Pupils must be able to swap pens in a plotter in seconds. Design the holder, 500 a year.

Datum: a point on the front face of the moving steel plate that carries it; x to the right, y up, z forward.
- Plate: x = −26 to 26, y = −22 to 23, with M3 threads at (0, 8) and (0, −13).
- A screwdriver must still reach a 6 mm hole at (−15, 2.5) from the front.
- The pen stands upright at x = 0, whatever its diameter from 6 to 14 mm, and can be set at any height. It weighs up to 50 g.
- Pupils clamp it by hand with a knurled M3 × 20 screw. Its nut stands 1.5 mm out of whatever carries it, toward the pen.

A pen pushed down with 50 N shouldn't slip or bend anything. Nothing limits the room in front.

Two V-notches, one above the other, keep any round pen upright and at x = 0. One screw from the front presses it in.

All of it comes from one blank: S355 sheet, 2.5 mm, laser-cut and bent four times. Two flanges at the ends of a 44 mm back carry 120° notches. A 10.5 mm wide arm leaves the right edge and crosses in front, with a 4.2 mm hole for a clinch nut. It stops at x = −9, clear of the screwdriver's way.

A 14 mm pen's front is at z = 7.5 + 7/sin 60° + 7 = 22.6 mm. The arm's inner face is at 24.5 mm, so the nut at 23 mm clears by 0.4 mm, which the bends must hold. On a 6 mm pen the 20 mm screw still reaches.

To hold 50 N at a friction of 0.2, the screw must press with about 116 N. The arm's side then sees 116 × 11.5 / 10.9 = 122 MPa, a third of S355's yield.

Two 3.6 mm holes, behind the pen, take the mounting screws.

The model, in build123d:

```python
"""Pen holder. Two V-notched flanges seat the pen; an arm from the right carries the thumb screw in a clinch nut. It takes pens of 6 to 14."""

import math
from build123d import *

M3_CLEAR = 3.6
CLINCH_HOLE = 4.2  # for an M3 clinch nut
HOLDER_T = 2.5
HOLDER_R = 2
HOLDER_W = 16.5
HOLDER_H = 44
HOLDER_VEE, HOLDER_HORN, HOLDER_ANGLE = 7.5, 12, 120
HOLDER_ARM_W, HOLDER_ARM_DROP, HOLDER_REACH, HOLDER_TIP = 10.5, 4, 27, 9
HOLDER_HOLES = (-13, 8)  # behind the pen, in line with the plate's threads

outer = HOLDER_R + HOLDER_T
side = HOLDER_W / 2 + outer
vee = (HOLDER_HORN - HOLDER_VEE) * math.tan(math.radians(HOLDER_ANGLE / 2))
with BuildPart() as holder:
    with BuildSketch(Plane.YZ):  # back and flanges
        RectangleRounded(HOLDER_H, 4 * HOLDER_HORN, outer, align=(Align.CENTER, Align.MIN))
        with Locations((0, HOLDER_T)):
            RectangleRounded(HOLDER_H - 2 * HOLDER_T, 4 * HOLDER_HORN, HOLDER_R, align=(Align.CENTER, Align.MIN), mode=Mode.SUBTRACT)
        Rectangle(HOLDER_H, HOLDER_HORN, align=(Align.CENTER, Align.MIN), mode=Mode.INTERSECT)
    extrude(amount=HOLDER_W / 2, both=True)
    with BuildSketch(Plane.XZ):  # notches
        Polygon((0, HOLDER_VEE), (vee, HOLDER_HORN), (-vee, HOLDER_HORN), align=None)
    extrude(amount=HOLDER_H, both=True, mode=Mode.SUBTRACT)
    with BuildSketch(Plane.XZ.offset(HOLDER_ARM_DROP)):  # arm
        with Locations((side, 0)):
            RectangleRounded(3 * side, HOLDER_REACH, outer, align=(Align.MAX, Align.MIN))
        with Locations((side - HOLDER_T, HOLDER_T)):
            RectangleRounded(3 * side, HOLDER_REACH - 2 * HOLDER_T, HOLDER_R, align=(Align.MAX, Align.MIN), mode=Mode.SUBTRACT)
        Polygon((0, 0), (side, 0), (side, HOLDER_REACH), (-HOLDER_TIP, HOLDER_REACH), (-HOLDER_TIP, HOLDER_HORN), align=None, mode=Mode.INTERSECT)
    extrude(amount=HOLDER_ARM_W / 2, both=True)
    with Locations(*[(0, v, 0) for v in HOLDER_HOLES]):
        Hole(M3_CLEAR / 2, HOLDER_T)
    with Locations((0, -HOLDER_ARM_DROP, HOLDER_REACH)):
        Hole(CLINCH_HOLE / 2, HOLDER_T)

result = holder.part
```
